The frame is the body of a tray that slides a disk drive into a server. In mm: x runs forward from the drive's connector end, y right of the centreline seen from the front, z up from the underside.
- Hold a 0.8 kg 3.5-inch drive, 101.85 wide, by side holes at x 28.5 and 130.1, 6.35 above its base; or a 2.5-inch drive by bottom holes at x 14 and 90.6, y 46.73 and −14.99.
- Stay within 104.8 wide and 20 high, to run in the bay's guides. The bay's left wall, on which the springs press, is at y −53.9.
- Take a 0.25 contact strip inside each side. Its 4.6-wide hooks at x 7.2, 73.6 and 140, z 9.45, slide 1.5 forward; its slits end at x 44.3 and 113.5, z 3.4.
- Let two 4.8-wide springs out on the left, from x 46.8 and 92.3, z 9.45.
- Carry the front on 2.5 screws at y ±45.3, z 13, plane x 151.5.
- Weigh under 120 g; 200,000 a year.

Between the drive and the 104.8 mm limit 1.47 mm is left on each side, so the frame is folded from 1 mm galvanised steel in a progressive die. That leaves 0.47 mm for strip and play.

The side holes are countersunk to 6 mm, because heads must stay flush in the guides. The bottom holes are sunk from below. The sides are 18.4 mm high, and two arches on each rise to 19.8 mm as skids.

Nine windows take about 50 g out of the floor and bring the frame to roughly 100 g.

Each strip hook passes through a hole and lies on a ledge joggled 0.33 mm inward, so it ends flush with the outside. Two pegs per side stand 0.3 mm into the slits' ends; one stops the strip sliding back, the other sliding on. Keyhole openings let the springs out on the left.

At the front, two tabs turn inward and widen from 5.6 to 9 mm round the screws.

CAD program (CadQuery, mm):

```python
"""Frame."""

import math

import cadquery as cq

NEAR, FAR = SIDES = (-1, 1)
SHEET, BEND_R, CORNER_R = 1.0, 0.8, 0.5
BEND_H = SHEET + BEND_R
HALF_W = 52.4
RAIL_H = 18.4
RAIL_IN = HALF_W - SHEET  # 102 stays clear at the strips' pads, for a drive of 101.6 +0.25 (SFF-8301)
BEZEL_X = 151.5  # rear face of the bezel
RAIL_REAR, RAIL_FRONT, RAIL_R = 2.8, BEZEL_X - BEND_R, 3.4
PRONG_X, PRONG_H = -0.7, 1.8  # the far rail ends in a fork
FLOOR_REAR = 10.5
FLOOR_FRONT, REAR_EAR_Y, FRONT_EAR_Y = 149.6, 42.5, 48
EAR_X = {NEAR: 6.5, FAR: 3.8}  # where the bends begin
WINDOW_X = [(20.8, 59.3), (74.2, 107.8), (117.5, 143)]
WINDOW_ROWS = [(-43.2, -27.6, 3), (-18.4, 18.4, 5), (27.6, 43.2, 3)]  # from y, to y, corner radius
EYE_R, EYE_BLEND = 5.1, 2  # carries a floor hole in the middle window
SIDE_HOLES = [(x, SHEET + 6.35) for x in (28.5, 28.5 + 101.6)]  # 3.5-inch drive, SFF-8301, 6-32 UNC
SIDE_HOLE_D, SIDE_SINK_D = 4.6, 6  # for 6-32 tray screws with undercut flat heads of 5.8 x 1
FLOOR_HOLES = [(x, 46.73 - y) for x in (14, 14 + 76.6) for y in (0, 61.72)]  # 2.5-inch drive, SFF-8201, M3
FLOOR_HOLE_D, FLOOR_SINK_D = 4.1, 5.5  # from below, for M3 tray screws with undercut flat heads of 5 x 0.7
ARCH_X = {NEAR: (31.6, 135.6), FAR: (43.2, 118.3)}  # stiff skids, which ride in the bay's guides
ARCH_L, ARCH_RISE, ARCH_R, ARCH_BAND, ARCH_SLOT_L, ARCH_SLOT_H = 15, 2.2, 18, 1.1, 20.4, 2.6
PEGS, PEG_D, PEG_H = [(43.5, 3.4), (114.3, 3.4)], 1.2, 0.3  # half-shears that snap into the ends of a strip's slits
SCREW_Y, SCREW_Z, SCREW_CLEAR = 45.3, 13, 3.2
TAB_H = 5.6
TAB_END, PADDLE_Y, PADDLE_H, TAB_R = 42, 49.9, 9, 0.5  # a tab widens into a paddle round its screw
STRIP_Z = (BEND_H + 0.1, 17)
MID_Z = sum(STRIP_Z) / 2
HOOK_X = [7.2 + 66.4 * i for i in range(3)]
HOOK_SLIDE = 1.5
HOOK_HOLE = (-3.2, 6.6, 5.2)  # in the rail: from, to, height
LEDGE_RUN = [(14, BEND_R, 1.05), (-14, BEND_R, 1.6)]  # the hook lies flush on it; lanced and joggled, not coined
BOW_X = (46.8, 92.3)
BOW_W = 4.8
NECK_W = 2.8
NECK_L = 4.7
BOW_HOLE_L, BOW_PLAY = 14, 0.3  # the holes reach further back, to let the hooks slide home


def outline(corners):
    """A face from corners (u, v) or (u, v, radius)."""
    points = [tuple(c)[:2] for c in corners]
    face = cq.Sketch().polygon(points + points[:1])
    for u, v, *radius in corners:
        if any(radius):
            face = face.vertices(cq.selectors.NearestToPointSelector((u, v, 0))).fillet(radius[0]).reset()
    return face


def rounded(u0, u1, v0, v1, r0=0, r1=None):
    """Corners of a rectangle, with radius r0 at u0 and r1 at u1."""
    r1 = r0 if r1 is None else r1
    return [(u0, v0, r0), (u1, v0, r1), (u1, v1, r1), (u0, v1, r0)]


def mirrored(half, middle):
    """Corners (u, v, radius) of one half, completed about v = middle."""
    return [(u, middle - v, r) for u, v, r in half] + [(u, middle + v, r) for u, v, r in half[::-1]]


def finger(run, thickness, width):
    """A finger that leaves a sheet at the origin along x, and bends toward z."""
    x, z, way = 0, thickness / 2, 0
    spine = [(x, z, way)]  # per bend: middle and end of the arc, end of the straight
    for angle, radius, straight in run:
        r = math.copysign(radius + thickness / 2, angle)
        for _ in range(2):
            turned = way + math.radians(angle / 2)
            x += r * (math.sin(turned) - math.sin(way))
            z += r * (math.cos(way) - math.cos(turned))
            way = turned
            spine.append((x, z, way))
        x += straight * math.cos(way)
        z += straight * math.sin(way)
        spine.append((x, z, way))
    below, above = ([(x - d * math.sin(way), z + d * math.cos(way)) for x, z, way in spine]
                    for d in (-thickness / 2, thickness / 2))
    profile = cq.Workplane("XZ", origin=(0, width / 2, 0)).moveTo(*below[0])
    for i in range(1, len(spine), 3):
        profile = profile.threePointArc(below[i], below[i + 1]).lineTo(*below[i + 2])
    profile = profile.lineTo(*above[-1])
    for i in range(len(spine) - 1, 0, -3):
        profile = profile.lineTo(*above[i - 1]).threePointArc(above[i - 2], above[i - 3])
    return profile.close().extrude(width)


def floor_windows():
    windows = [rounded(*xs, y0, y1, r) for xs in WINDOW_X for y0, y1, r in WINDOW_ROWS]
    (x, y), edge = FLOOR_HOLES[3], WINDOW_ROWS[1][0]
    eye = [(EYE_R + 0.2, edge, EYE_BLEND), (EYE_R + 0.1, y + EYE_R, EYE_R)]
    windows[4][1:1] = [(x - u, v, r) for u, v, r in eye] + [(x + u, v, r) for u, v, r in eye[::-1]]
    return windows


def floor_ears(side):
    """The steps in the floor's rear and front edges, from the middle outward."""
    return ([(x, side * REAR_EAR_Y, CORNER_R) for x in (FLOOR_REAR, EAR_X[side])],
            [(x, side * FRONT_EAR_Y, CORNER_R) for x in (FLOOR_FRONT, RAIL_FRONT)])


def arch(x, z):
    return [(x - ARCH_L / 2, z, ARCH_R / 2), (x, z + ARCH_RISE, ARCH_R), (x + ARCH_L / 2, z, ARCH_R / 2)]


def rail_edges(side):
    """A rail's rear end from the bend up, and its top edge."""
    low, high = BEND_H + PRONG_H, RAIL_H - PRONG_H
    fork = [(x, z, CORNER_R) for x, z in ((PRONG_X, BEND_H), (PRONG_X, low), (RAIL_REAR, low), (RAIL_REAR, high))]
    ends = {NEAR: [(RAIL_REAR, BEND_H, RAIL_R), (RAIL_REAR, RAIL_H, RAIL_R)],
            FAR: fork + [(PRONG_X, high, 0.3), (PRONG_X, RAIL_H, 1.4)]}
    top = [corner for x in ARCH_X[side] for corner in arch(x, RAIL_H)] + [(RAIL_FRONT, RAIL_H, CORNER_R)]
    return [(EAR_X[side], BEND_H)] + ends[side], top


def keyhole(rear, x, length, play, rear_r, slide=0):
    """The opening round a bow whose root is at x, and which goes in further back by the slide."""
    neck, wide, rear, step = NECK_W / 2 + play, BOW_W / 2 + play, rear - slide / 2, x + NECK_L - play - slide
    return mirrored([(rear, neck, rear_r), (step, neck, 0.2), (step, wide, 0.3), (x + length, wide, 0.3)], MID_Z)


def rail_openings(side, ledge=0):
    """The arches' slots and the holes for hooks and bows; a hook's hole is shorter by the ledge."""
    top, (rear, front, h), slots = RAIL_H - ARCH_BAND, HOOK_HOLE, []
    for x in ARCH_X[side]:
        slot = rounded(x - ARCH_SLOT_L / 2, x + ARCH_SLOT_L / 2, top - ARCH_SLOT_H, top, ARCH_SLOT_H / 2 - 0.1)
        slots.append(slot[:3] + arch(x, top)[::-1] + slot[3:])
    hooks = [rounded(x + rear, x + front - ledge, MID_Z - h / 2, MID_Z + h / 2, 0.3, 0) for x in HOOK_X]
    bows = [keyhole(x - BOW_PLAY, x, BOW_HOLE_L, BOW_PLAY, NECK_W / 2, HOOK_SLIDE) for x in BOW_X if side == NEAR]
    return slots + hooks + bows


# Floor, with the two bends
near, far = ([*floor_ears(s)[0], (EAR_X[s], s * HALF_W), (RAIL_FRONT, s * HALF_W), *floor_ears(s)[1][::-1]] for s in SIDES)
channel = cq.Workplane("YZ").placeSketch(outline(rounded(-HALF_W, HALF_W, 0, RAIL_H, BEND_H))).extrude(RAIL_FRONT)
inside = cq.Workplane("YZ").placeSketch(outline(rounded(-RAIL_IN, RAIL_IN, SHEET, 2 * RAIL_H, BEND_R))).extrude(RAIL_FRONT)
blank = cq.Workplane("XY").placeSketch(outline(near + far[::-1])).extrude(BEND_H)
windows = cq.Workplane("XY").placeSketch(*[outline(window) for window in floor_windows()]).extrude(BEND_H)
frame = channel.cut(inside).intersect(blank).cut(windows)
underside = cq.Workplane(cq.Plane((0, 0, 0), (1, 0, 0), (0, 0, -1)))
frame = (
    frame.copyWorkplane(underside)
    .pushPoints([(x, -y) for x, y in FLOOR_HOLES])
    .cskHole(FLOOR_HOLE_D, FLOOR_SINK_D, 90, SHEET)
)

# Rails
for side in SIDES:
    end, top = rail_edges(side)
    inner = cq.Workplane("XZ", origin=(0, side * RAIL_IN, 0))
    rail = inner.placeSketch(outline(end + top + [(RAIL_FRONT, BEND_H)])).extrude(-side * SHEET)
    openings = (
        cq.Workplane("XZ", origin=(0, side * RAIL_IN, 0))
        .placeSketch(*[outline(opening) for opening in rail_openings(side)])
        .extrude(-side * SHEET)
    )
    frame = frame.union(rail.cut(openings))
    outer = cq.Workplane(cq.Plane((0, side * HALF_W, 0), (1, 0, 0), (0, side, 0)))
    frame = (
        frame.copyWorkplane(outer)
        .pushPoints([(x, -side * z) for x, z in SIDE_HOLES])
        .cskHole(SIDE_HOLE_D, SIDE_SINK_D, 90, SHEET)
    )
    pegs = (
        cq.Workplane("XZ", origin=(0, side * RAIL_IN, 0))
        .pushPoints(PEGS)
        .circle(PEG_D / 2)
        .extrude(side * PEG_H)
    )
    frame = frame.union(pegs).cut(pegs.translate((0, side * SHEET, 0)))
    for x in HOOK_X:
        seat = cq.Plane((x + HOOK_HOLE[1], side * HALF_W, MID_Z), (-1, 0, 0), (0, -side, 0))
        frame = frame.union(cq.Workplane(obj=finger(LEDGE_RUN, SHEET, HOOK_HOLE[2]).val().moved(seat.location)))
    # The tab that the bezel is screwed to
    seat = cq.Plane((RAIL_FRONT, side * HALF_W, SCREW_Z), (1, 0, 0), (0, -side, 0))
    tab = finger([(90, BEND_R, RAIL_IN - BEND_R - PADDLE_Y)], SHEET, TAB_H)
    paddle = (
        cq.Workplane("YZ", origin=(BEZEL_X, 0, 0))
        .placeSketch(outline(rounded(side * TAB_END, side * PADDLE_Y, SCREW_Z - PADDLE_H / 2, SCREW_Z + PADDLE_H / 2, TAB_R)))
        .extrude(SHEET)
        .faces(">X")
        .workplane(origin=(0, side * SCREW_Y, SCREW_Z))
        .hole(SCREW_CLEAR)
    )
    frame = frame.union(cq.Workplane(obj=tab.val().moved(seat.location))).union(paddle)

result = frame
```
